The rotor of a six-pole generator has 30 copper bars, 10 in diameter, running through its pole faces to damp hunting on the grid. At each end of the core they must be joined into one cage, across the gaps between the poles too; that is this part's job. The bars' centres lie 245 from the shaft's axis, five to a pole at 6° steps, centred on the pole, and they are cut to end flush with this part.

The core's radius is 257, inside a stator of radius 260. Steel bars that hold the field coils stick out of the core's ends, and their outermost edges reach 233.4; the part goes on after them. The rotor can run away to 1800 rpm. 80 a year.

A closed ring joins all the bars and also carries its own centrifugal load, which loose segments between the poles couldn't.

Its bore of 468 passes the coils' bars with 0.6 to spare, and its outside of 512 stays 1 inside the core's radius, so it can't touch the stator first. That leaves a width of 22, and 8 thick gives 176 mm². Between two poles the ring carries half the current of a pole's five bars. These stand only 18 electrical degrees apart, so that is (1 + 2 cos 18° + 2 cos 36°) / 2 = 2.26 times the middle bar's, and for the same density it needs 178 mm². The ring is 1% short of that, which adds only 2% to its heat there.

It is ETP copper like the bars, laser-cut, with the 30 holes drilled to 10.2 in a jig. That leaves 0.1 all round for the brazing alloy.

At 1800 rpm the middle of its width moves at 46 m/s, and the ring sees 8930 × 46² = 19 MPa. Across a hole it would be 36 MPa if the braze carried nothing, which copper softened by brazing still takes.

CAD program (FreeCAD, mm):

```python
"""Damper ring. Closes the bars to a cage, which damps the rotor's hunting on the grid."""

from math import cos, radians, sin

import FreeCAD as App
import Part
from FreeCAD import Vector

POLES = 6
DAMPER_D, DAMPER_PITCH, DAMPER_RING = 10, 6, (468, 512, 8)


def polar(r, angle):
    return r * cos(radians(angle)), r * sin(radians(angle))


def rounds(places, d, start, end):
    """Cylinders at places, from start to end along z."""
    return [Part.makeCylinder(d / 2, abs(end - start), Vector(x, y, min(start, end))) for x, y in places]


CENTRE = [(0, 0)]
DAMPERS = [polar(sum(DAMPER_RING[:2]) / 4, pole * 360 / POLES + k * DAMPER_PITCH) for pole in range(POLES) for k in range(-2, 3)]

bore, outside, thick = DAMPER_RING
ring = rounds(CENTRE, outside, 0, thick)[0]
ring = ring.cut(rounds(CENTRE, bore, 0, thick))
ring = ring.cut(rounds(DAMPERS, DAMPER_D + 0.2, 0, thick))

result = ring
Part.show(result)
```
